- Stops a stack of leaf springs at the end of every shot of a staple gun, and supports them between shots.
- Energy: up to 1.3 J when the tool is fired empty. It may give about 1.7 mm.
- Standing load: 56 N.
- Below: a steel seat 1.52 mm thick, flat for 12 mm front to back and 13.5 mm across, with a 4 mm hole in its middle.
- Above: the lowest leaf, 6.15 mm over the hole's centre, rising 5.2° to the rear, and 8.6 to 9.8 mm wide there.
- It must stay on its seat without glue or screws.
- 100,000 a year, each good for 100,000 shots.

Absorbing a blow in 6 mm of height takes a tough elastomer, and the piece must hold itself in a hole. Thermoplastic polyurethane does both and can be injection moulded.

If the force rises evenly, 1.3 J over 1.7 mm peaks at 2 × 1.3/0.0017 = 1,500 N. The block is 11.5 mm square, nearly the whole flat of the seat, and the leaf covers about 100 mm² of it. That gives some 15 MPa at the peak, with the block squeezed by 28%. Fatigue and heat at that strain are for trials to settle.

The top is cut at 5.2°, so the leaf lands on the whole face and not on one edge. The sides taper by 2° for the mould. A peg 4.4 mm across and 3 mm long is pushed through the 4 mm hole and swells behind the sheet.

The model, in CadQuery:

```python
"""Buffer, placed as in the staple gun: x runs to the rear and z up.

The centre of the seat's hole, on the seat's top face, is at (18.2, 0, 40).
"""

from math import radians, tan
import cadquery as cq

PIN_D = 4
LEAVES = 4
LEAF_T = 1.21
LEAF_Z = 51.5
LEAF_SLOPE = 5.2
FULCRUM = (78, LEAF_Z + LEAVES * LEAF_T + PIN_D / 2)
LEAF_KNEE = FULCRUM[0] - 1
SEAT_X = (8.4, 28)
SEAT_Z = (32, 40)
BUFFER_X, BUFFER_SIZE, BUFFER_PEG = sum(SEAT_X) / 2, 11.5, 4


def leaf_under(x):
    return LEAF_Z - (LEAF_KNEE - x) * tan(radians(LEAF_SLOPE))


profile = cq.Sketch().rect(BUFFER_SIZE, BUFFER_SIZE).vertices().fillet(1.5)
above_leaf = (
    cq.Workplane("XZ")
    .polyline(
        [
            (SEAT_X[0], leaf_under(SEAT_X[0])),
            (SEAT_X[1], leaf_under(SEAT_X[1])),
            (SEAT_X[1], SEAT_Z[1] + 10),
            (SEAT_X[0], SEAT_Z[1] + 10),
        ]
    )
    .close()
    .extrude(BUFFER_SIZE, both=True)
)
peg = (
    cq.Workplane(cq.Plane((BUFFER_X, 0, SEAT_Z[1]), (1, 0, 0), (0, 0, -1)))
    .circle(BUFFER_PEG / 2 + 0.2)  # swells behind the seat and holds
    .extrude(3, taper=1)
)
buffer = (
    cq.Workplane("XY", origin=(BUFFER_X, 0, SEAT_Z[1]))
    .placeSketch(profile)
    .extrude(8, taper=2)
    .cut(above_leaf)
    .union(peg)
)

result = buffer
```
